In two joints of a robot arm, a motor stands inside a hollow pulley, and a flat harness must cross from the fixed side to the turning side above it. This part turns with the pulley, covers the motor and takes the harness's inner end. 600 a year.

Datum: pulley axis and top face.
- Pulley bore 56 mm; two M3 threads at a radius of 32 mm, at 0° and 180°.
- The motor's round end is 36 mm across and rises up to 4.5 mm above the face. Belt adjustment puts it up to 2.1 mm off the axis.
- Harness: a band 12 mm wide on edge, 4 mm thick in one joint and 1.6 mm with foam padding in the other. It winds about two turns, then goes down through the bore beside the motor, at about 45°.
- A fixed cover round this part has a 78 mm hole, its top 3 mm above the face. A roof lies 16.5 mm above the face.
- Joint range up to ±167°.

The harness needs a floor to slide on, a drum to wind round, a grip and a way down.

- **Floor:** a flange 76 mm across and 3 mm thick, level with the fixed cover round it.
- **Drum:** 46 mm across and 12.5 mm tall for the 12 mm band. The top is at 15.5 mm, 1 mm under the roof.
- **Hollow:** 41 mm across. The motor's end sweeps to 18 + 2.1 = 20.1 mm, which leaves 0.4 mm.
- **Grip:** a curved rib, 2.4 mm thick, stands 3.8 mm off the drum over 40°. This squeezes the thick band by 0.2 mm. A gap of 4.2 mm would leave it 0.2 mm loose, and a pull in the coil would reach its plugs. Beside the thin band 2.2 mm are left, and its foam gives way to fit them, so one part serves both joints.
- **Way down:** a notch through drum and flange, open at the rim, so the band drops in sideways with its plugs on. It is 20 mm wide in the flange and 22 mm in the drum: the step of 1 mm at each side lets the flange's rounded edge run past the drum's foot.
- **Edges:** sharp ones would chafe the moving band. The flange's rim and notch, above and below, and the tops of drum and rib are rounded to 0.5 mm, and the notch's upright corners to 1 mm. The hollow's edges face the motor and are only deburred. The band also slides over the edge of the fixed cover's hole, so the same 0.5 mm is asked of that cover's designer.

Two countersunk M3 screws leave the floor smooth. The cap is milled from 6061 plate, hollow side first. A 3 mm cutter clears the gap between drum and rib.

CAD program (build123d, mm):

```python
"""Motor cap. The harness lies on its flange and winds round its drum like a clock spring."""

import math
from build123d import *

HARNESS_T = 4
HUB_SCREW_R = 32
CAP_ANGLES = (0, 180)
HARNESS_ANGLE = 45
MOTOR_CAP_D, MOTOR_CAP_H, MOTOR_CAP_T, DRUM_D, DRUM_WALL = 76, 15.5, 3, 46, 2.5
GRIP_GAP, RIB_T, RIB_ANGLES = HARNESS_T - 0.2, 2.4, (95, 135)  # a rib beside the drum squeezes the harness by 0.2
NOTCH_END, NOTCH_W, NOTCH_STEP = 17, 20, 1  # middle of its round end from the axis; width in the flange; the drum's sides stand back by the step
SOFT_EDGE, SOFT_CORNER = 0.5, 1  # where the harness touches
CLEAR = {2: 2.4, 2.5: 2.9, 3: 3.4, 4: 4.5, 5: 5.5, 6: 6.6}
CUT = Mode.SUBTRACT


def polar(r, angle):
    return r * math.cos(math.radians(angle)), r * math.sin(math.radians(angle))


def notched(d, width):
    """A disc with the harness's notch, open at the rim and with round corners. It is drawn with the notch on +x, then turned."""
    r, half = d / 2, width / 2
    lean = math.degrees(math.asin((half + SOFT_CORNER) / (r - SOFT_CORNER)))  # from the notch's middle to a corner's
    x, y = polar(r - SOFT_CORNER, lean)
    near = [(x + u, v - y) for u, v in (polar(SOFT_CORNER, a) for a in (-lean, 45 - lean / 2, 90))]
    end = [(NOTCH_END, -half), (NOTCH_END - half, 0), (NOTCH_END, half)]
    far = [(u, -v) for u, v in reversed(near)]
    arc, line = Edge.make_three_point_arc, Edge.make_line
    edges = [arc(*near), line(near[2], end[0]), arc(*end), line(end[2], far[0]), arc(*far), arc(far[2], (-r, 0), near[0])]
    return Rot(0, 0, HARNESS_ANGLE + 10) * Face(Wire(edges))


def arc_band(r, width, first, last):
    """A round-ended band about the origin, anticlockwise from the first angle to the last."""
    a, b, c, d = (polar(r + side * width / 2, angle) for side, angle in ((1, first), (1, last), (-1, last), (-1, first)))
    outer, inner = (polar(r + side * width / 2, (first + last) / 2) for side in (1, -1))
    start, end = (Vector(*polar(r, angle)) + Vector(*polar(width / 2, angle + turn)) for angle, turn in ((first, -90), (last, 90)))
    return Face(Wire([Edge.make_three_point_arc(*points) for points in ((a, outer, b), (b, end, c), (c, inner, d), (d, start, a))]))


def polygon(points):
    return Face(Wire.make_polygon(points))


def pad(face, low, high, on=Plane.XY, mode=Mode.ADD):
    extrude(on.offset(low) * face, amount=high - low, dir=on.z_dir, mode=mode)


def turned(profile, points=((0, 0),), on=Plane.XY, mode=Mode.ADD):
    """Revolves the (r, z) profile about an upright axis at each point."""
    body = Solid.revolve(polygon([(r, 0, z) for r, z in profile]), 360, Axis.Z)
    add([on * Pos(*p) * body for p in points], mode=mode)


def boss(points, d, low, high, on=Plane.XY, mode=Mode.ADD):
    turned([(0, low), (d / 2, low), (d / 2, high), (0, high)], points, on, mode)


def drill(points, d, low, high, on=Plane.XY):
    boss(points, d, low, high, on, CUT)


def countersink(points, d, mouth, far, on=Plane.XY):
    head, hole = 1.12 * d, CLEAR[d] / 2
    turned([(0, mouth), (head, mouth), (hole, mouth + math.copysign(head - hole, far - mouth)), (hole, far), (0, far)], points, on, CUT)


CAP_SCREWS = [polar(HUB_SCREW_R, a) for a in CAP_ANGLES]

with BuildPart() as cap:
    pad(notched(MOTOR_CAP_D, NOTCH_W), 0, MOTOR_CAP_T)  # the harness drops in at the notch
    fillet(cap.edges().filter_by(Plane.XY), SOFT_EDGE)
    pad(notched(DRUM_D, NOTCH_W + 2 * NOTCH_STEP), MOTOR_CAP_T, MOTOR_CAP_H)
    pad(arc_band(DRUM_D / 2 + GRIP_GAP + RIB_T / 2, RIB_T, *RIB_ANGLES), MOTOR_CAP_T, MOTOR_CAP_H)
    fillet(cap.edges().group_by(Axis.Z)[-1], SOFT_EDGE)  # the tops of drum and rib
    drill([(0, 0)], DRUM_D - 2 * DRUM_WALL, 0, MOTOR_CAP_H - MOTOR_CAP_T)
    countersink(CAP_SCREWS, 3, MOTOR_CAP_T, 0)

result = cap.part
```
